An encoder's shaft is fixed rigidly in a motor shaft, so its 0.18 kg body, 56 mm across, needs holding against rotation only. About the common axis, the body offers two M3 threads at (0, ±24) on 6.5 mm bosses, 1 mm high; the motor offers two at (±38, 0) on posts that face the other way. The part lies between these seats, with 3.4 mm free on the motor's side, but only 2.4 mm over the turning motor shaft's 20 mm end, and a 14 mm turning collar passes through its middle. A fixed plug socket, 12.7 mm across, stands through the part's plane at (20, 33). The part must allow slight shaft run-out and 0.2 mm of lengthwise growth, yet keep the body's torsional resonance above 1,500 Hz. The body must also be adjustable by ±4°. 5,000 a year, at up to 100 °C.

Stiff in twist and soft in every other direction points to thin straps pulled lengthwise. A flat gimbal does this in one piece: 0.6 mm spring steel 301, pierced and blanked, then tumbled to smooth the edges.

Two straps, 1.6 mm wide, carry the encoder's screws. Two more, at right angles, carry the motor's. Turning loads all four along their length, while growth bends them.

The resonance limit needs (2π x 1,500)² x ½ x 0.18 kg x (0.028 m)² = 6,300 N m/rad. The straps alone give about 23,000. With their roots and the plate between, I estimate 11,000, to be tested.

The motor-side holes are slots, 9 x 3.4 mm. An M3 screw moves 3 mm either way at a 38 mm radius, or ±4.5°. The plate turns with the encoder, and at 4° its long edge still clears the plug socket by 0.37 mm, so it must not grow wider there. The central hole is 16 mm and clears the collar by 1 mm. Strap roots have 1 mm radii against fatigue.

The model, in CadQuery:

```python
"""Torque support. A flat spring gimbal: two straps hold the encoder, and two across them sit on the motor's posts. Turning pulls along the straps,
11,000 N m a radian, so that the encoder rings above 1800 Hz; the shaft's run-out and growth only bend them."""

import cadquery as cq

SUPPORT_CIRCLE = 76
M3_CLEAR = 3.4
ENCODER_CIRCLE = 48
SUPPORT_THICK, SUPPORT_HOLE, SUPPORT_CORNER, EYE_D, WING_SLOT = 0.6, 16, 3, 7, 9
STRAP_WIDTH, STRAP_SPAN, STRAP_GAP, STRAP_ROOT_R = 1.6, (34, 36), (4.2, 5.5), 1  # span and gap: of the encoder's straps, and of the motor's
SUPPORT_SCREWS = [(SUPPORT_CIRCLE / 2, 0), (-SUPPORT_CIRCLE / 2, 0)]
ENCODER_SCREWS = [(0, ENCODER_CIRCLE / 2), (0, -ENCODER_CIRCLE / 2)]


def support_outline():
    return (
        cq.Workplane("XY")
        .rect(SUPPORT_CIRCLE + STRAP_WIDTH, ENCODER_CIRCLE + STRAP_WIDTH)
        .extrude(SUPPORT_THICK)
        .edges("|Z")
        .fillet(SUPPORT_CORNER)
        .union(support_eyes())
        .edges("|Z")
        .filter(lambda e: min(abs(e.Center().x), abs(e.Center().y)) < WING_SLOT and is_on_strap(e, 1))
        .fillet(STRAP_ROOT_R)
    )


def support_eyes():
    return (
        cq.Workplane("XY")
        .pushPoints(ENCODER_SCREWS)
        .circle(EYE_D / 2)
        .extrude(SUPPORT_THICK)
        .pushPoints(SUPPORT_SCREWS)
        .slot2D(WING_SLOT - M3_CLEAR + EYE_D, EYE_D, 90)
        .extrude(SUPPORT_THICK)
    )


def is_on_strap(edge, side):
    """Whether it lies on the outer (1) or the inner (-1) edge of a strap."""
    center = edge.Center()
    return any(abs(2 * abs(at) - circle - side * STRAP_WIDTH) < 0.01 for at, circle in ((center.x, SUPPORT_CIRCLE), (center.y, ENCODER_CIRCLE)))


def support_windows():
    encoder_y = (ENCODER_CIRCLE - STRAP_WIDTH - STRAP_GAP[0]) / 2
    motor_x = (SUPPORT_CIRCLE - STRAP_WIDTH - STRAP_GAP[1]) / 2
    return (
        cq.Workplane("XY")
        .pushPoints([(0, encoder_y), (0, -encoder_y)])
        .rect(STRAP_SPAN[0], STRAP_GAP[0])
        .extrude(SUPPORT_THICK)
        .pushPoints([(motor_x, 0), (-motor_x, 0)])
        .rect(STRAP_GAP[1], STRAP_SPAN[1])
        .extrude(SUPPORT_THICK)
        .cut(support_eyes())
        .edges("|Z")
        .filter(lambda e: is_on_strap(e, -1) or min(abs(e.Center().x), abs(e.Center().y)) > WING_SLOT)
        .fillet(STRAP_ROOT_R)
    )


result = (
    support_outline()
    .cut(support_windows())
    .faces(">Z")
    .workplane(origin=(0, 0, 0))
    .hole(SUPPORT_HOLE)
    .pushPoints(ENCODER_SCREWS)
    .hole(M3_CLEAR)
    .pushPoints(SUPPORT_SCREWS)  # slots, to line the encoder up with the phases
    .slot2D(WING_SLOT, M3_CLEAR, 90)
    .cutThruAll()
)
```
